- Frames the opening through which children take the ball out of a foosball goal, and covers the raw edge of the board.
- Datum: centre of the opening, on the board's outer face.
- Board: 15 mm thick; round-ended opening of 80.5 x 41.5 mm. The board ends 27 mm below the datum.
- Screws: two 2.9 mm pan heads, 5.5 mm across, 46.5 mm either side of the datum. They pass through the rim and the board into a goal box behind.
- Ball: 29 mm, lifted out between fingers.
- Load: tugging hands; no edge may scratch.
- Production: 60,000 a year, for indoor use.

Fingers and ball have to share the hole, so the rim should steal as little of it as it can. I mould it in ABS with a spigot wall of 1.5 mm, which leaves 77 x 38 mm clear: 4.5 mm above and below the ball, and plenty beside it. The spigot goes 14.5 mm into the board. 6 mm would be far enough to locate the rim, but would leave the inner 9 mm of the raw edge bare. It stops 0.5 mm short of the inner face, so that it doesn't stand out into the goal box where a board runs thin. With the draft, its wall is still 1 mm at the tip.

The flange is 3 mm thick and reaches 7 mm out from the opening. Its lower edge then lies 26 mm below centre, 1 mm inside the board's end. Its edges are rounded by 1 and 1.5 mm, where hands rub.

The screws sit just at the flange's ends, so a round ear carries each one. The heads rest on 2 mm of plastic in seats 5.8 mm wide. The ears' top edges, and the inner edge of the spigot's tip, could scratch a hand if they were square; each has a radius of 0.5 mm.

Everything draws straight out of a two-plate mould, with 1 degree of draft on flange and spigot.

CAD program (FreeCAD, mm):

```python
"""Goal rim. The flange stands on z = 0; the spigot lines the end panel's opening."""

import math

import FreeCAD as App
import Part
from FreeCAD import Vector

OVAL_W, OVAL_H = 77, 38
RIM_W, RIM_T, RIM_SCREW_X, EAR_D, EAR_T, EAR_SEAT, SPIGOT_L = 7, 3, 46.5, 7.5, 2, 5.8, 14.5
SPIGOT_T, RIM_HOLE = 1.5, 3.4
DRAFT = 1
RIM_SCREWS = [(x, 0) for x in (-RIM_SCREW_X, RIM_SCREW_X)]

X_AXIS, Z_AXIS = Vector(1, 0, 0), Vector(0, 0, 1)


def drafted_slot(length, width, height, draft):
    """A slot that stands on z = 0 and narrows upwards by the draft angle."""
    r1 = width / 2
    r2 = r1 - height * math.tan(math.radians(draft))
    x = (length - width) / 2
    section = Part.makePolygon(
        [
            Vector(-x, -r1, 0),
            Vector(-x, r1, 0),
            Vector(-x, r2, height),
            Vector(-x, -r2, height),
            Vector(-x, -r1, 0),
        ]
    )
    middle = Part.Face(section).extrude(Vector(2 * x, 0, 0))
    end = Part.makeCone(r1, r2, height, Vector(), Z_AXIS, 180)
    right = end.rotated(Vector(), Z_AXIS, -90).translated(Vector(x, 0, 0))
    left = end.rotated(Vector(), Z_AXIS, 90).translated(Vector(-x, 0, 0))
    return middle.fuse([right, left]).removeSplitter()


def fillet_top(shape, z, radius):
    """Round the edges that lie at height z."""
    return shape.makeFillet(radius, [e for e in shape.Edges if e.BoundBox.ZMin > z - 0.01])


def fillet_in_box(shape, box, radius):
    """Round the edges that lie wholly within the box."""
    return shape.makeFillet(radius, [e for e in shape.Edges if box.isInside(e.BoundBox)])


rim = fillet_top(
    drafted_slot(OVAL_W + 2 * RIM_W, OVAL_H + 2 * RIM_W, RIM_T, DRAFT), RIM_T, 1.5
)
ears = [
    fillet_top(Part.makeCylinder(EAR_D / 2, EAR_T, Vector(x, y, 0)), EAR_T, 0.5)
    for x, y in RIM_SCREWS
]
spigot = drafted_slot(
    OVAL_W + 2 * SPIGOT_T, OVAL_H + 2 * SPIGOT_T, SPIGOT_L, DRAFT
).rotated(Vector(), X_AXIS, 180)

# The opening widens both ways from z = 0
opening = drafted_slot(OVAL_W, OVAL_H, SPIGOT_L, -DRAFT)
rim = rim.fuse(ears + [spigot])
rim = rim.cut([opening, opening.rotated(Vector(), X_AXIS, 180)]).removeSplitter()

# The opening's top edge
rim = fillet_in_box(
    rim,
    App.BoundBox(
        -OVAL_W / 2 - 2, -OVAL_H / 2 - 2, RIM_T - 0.5,
        OVAL_W / 2 + 2, OVAL_H / 2 + 2, RIM_T + 0.5,
    ),
    1,
)

# The inner edge of the spigot's tip
rim = fillet_in_box(
    rim,
    App.BoundBox(
        -(OVAL_W + SPIGOT_T) / 2, -(OVAL_H + SPIGOT_T) / 2, -SPIGOT_L - 0.5,
        (OVAL_W + SPIGOT_T) / 2, (OVAL_H + SPIGOT_T) / 2, -SPIGOT_L + 0.5,
    ),
    0.5,
)

holes = []
for x, y in RIM_SCREWS:
    holes.append(
        Part.makeCylinder(RIM_HOLE / 2, RIM_T, Vector(x, y, 0)).fuse(
            Part.makeCylinder(EAR_SEAT / 2, RIM_T - EAR_T, Vector(x, y, EAR_T))
        )
    )

result = rim.cut(holes).removeSplitter()
Part.show(result)
```
